- Lifting handle for one end of a bench machine with a hot tank inside. Two are fitted, one per hand.
- Datum: outer face of the end wall, 0.8 mm steel, at the centre of a window 70.4 x 44.4 mm with 3 mm corners.
- Two holes of 4.5 mm lie 39 mm either side of centre and 4 mm above it, reached from inside. They take tapping screws of 3.5 x 9.5 mm.
- Behind the datum, all must end within 6 mm: the tank wall follows.
- In front, up to 30 mm is free.
- Four fingers enter from below; they need about 65 mm of width and 17 mm of depth.
- Load: 65 N straight up.
- Water drips from above and must not collect. The wall gets warm.
- 6,000 a year.

The fingers need 17 mm, but little of it is free behind the wall. So the handle is a hood over a shallow pocket: 4.5 mm lies behind the wall's face and the rest in front, where the hood stands out just under 15 mm. The pull then stays close to the thin wall.

It is moulded in ABS with walls of about 2 mm. The pocket, 66 mm wide, is open at the back, so a plain core forms it and the mould needs no slide. A flat 1 mm sheet, bonded on later, closes it within the 6 mm.

A collar of 70 x 44 mm fits the window with 0.2 mm of play all round, less than the screws have in their holes. The lift thus goes from the collar into the window's edge. The screws, in bosses inside the hood's cheeks, hold the flange to the wall. The cheeks are cored round the bosses to keep the walls even. The hood's roof falls outward by about 2° and its front leans out at 18°, so drips run off.

The part in CadQuery (millimetres):

```python
"""Handle. A hooded grip, open downward; z = 0 lies on the wall."""

from math import cos, radians, tan
import cadquery as cq

HANDLE_L = 88
HANDLE_H = 48
HANDLE_R = 3
HANDLE_OUT = 15
HANDLE_WALL = 2
HOOD_L, HOOD_TOP, HOOD_LIP, HOOD_FLARE, HOOD_DRAFT = 86, 22, 2, 18, 3
POCKET_L = 66
POCKET_H = 40
POCKET_DEPTH = 4.5
COLLAR = (POCKET_L + 2 * HANDLE_WALL, POCKET_H + 2 * HANDLE_WALL)
HANDLE_SCREWS, BOSS_W, PILOT = [(-39, 4), (39, 4)], 7, (1.45, 1.33, 11.5)  # in the cheeks; pilot holes: radius at mouth and floor, depth


def handle_hood(inset):
    """The hood and its cheeks, so far inside their outer faces."""
    brow = HANDLE_OUT - (HOOD_TOP - HOOD_LIP) * tan(radians(HOOD_FLARE))
    side = cq.Workplane("YZ").polyline(
        [(-HOOD_TOP - 9, -5), (HOOD_TOP + 0.4, -5), (HOOD_TOP, brow), (HOOD_LIP, HANDLE_OUT)]
    ).close()
    if inset:
        side = side.offset2D(-inset)
    body = side.extrude(HANDLE_L / 2, both=True).edges("|X and (not <Z)").fillet(3 - inset)

    foot = HOOD_L / 2 - inset
    head = foot - 2 * HANDLE_OUT * tan(radians(HOOD_DRAFT))
    front = (
        cq.Workplane("XZ")
        .polyline([(-foot, 0), (foot, 0), (head, 2 * HANDLE_OUT), (-head, 2 * HANDLE_OUT)])
        .close()
        .extrude(HANDLE_H, both=True)
    )
    return body.intersect(front).faces("<X or >X").edges("not <Z").fillet(1)


def rounded_plate(size, height):
    """A drafted plate with round corners, from z = 0."""
    outline = cq.Sketch().rect(*size).vertices().fillet(HANDLE_R)
    return cq.Workplane("XY").placeSketch(outline).extrude(height, taper=1)


hood, lining = handle_hood(0), handle_hood(HANDLE_WALL)
roof, lip = POCKET_H / 2, HANDLE_OUT - HANDLE_WALL / cos(radians(HOOD_FLARE))
pocket = (
    cq.Workplane("YZ")
    .polyline([
        (-roof, -POCKET_DEPTH), (roof, -POCKET_DEPTH),
        (roof - 0.3, lip - (roof - HOOD_LIP) * tan(radians(HOOD_FLARE))),
        (HOOD_LIP, lip), (HOOD_LIP - 0.1, lip + 4), (0.5 - roof, lip + 4),
    ])
    .close()
    .extrude(HANDLE_L / 2, both=True)
    .edges("|X and (not <Z) and (not >Z)")
    .fillet(1.5)
    .intersect(
        cq.Workplane("XY", origin=(0, 0, -POCKET_DEPTH))
        .rect(POCKET_L, HANDLE_H)
        .extrude(2 * HANDLE_OUT, taper=1)
    )
)

# the cheeks are cored from the back, round the bosses
hollows = lining
for size, y in (((COLLAR[0], HANDLE_H), 0), ((HANDLE_L, BOSS_W), HANDLE_SCREWS[0][1])):
    hollows = hollows.cut(
        cq.Workplane("XY", origin=(0, y, 0)).rect(*size).extrude(HANDLE_OUT, taper=-1)
    )

pilot = cq.Solid.makeCone(*PILOT)
pilots = cq.Workplane("XY").pushPoints(HANDLE_SCREWS).eachpoint(lambda loc: pilot.moved(loc))

result = (
    rounded_plate((HANDLE_L, HANDLE_H), HANDLE_WALL)
    .union(rounded_plate(COLLAR, -POCKET_DEPTH))
    .union(hood)
    .cut(pocket)
    .cut(hollows)
    .cut(pilots)
)
```
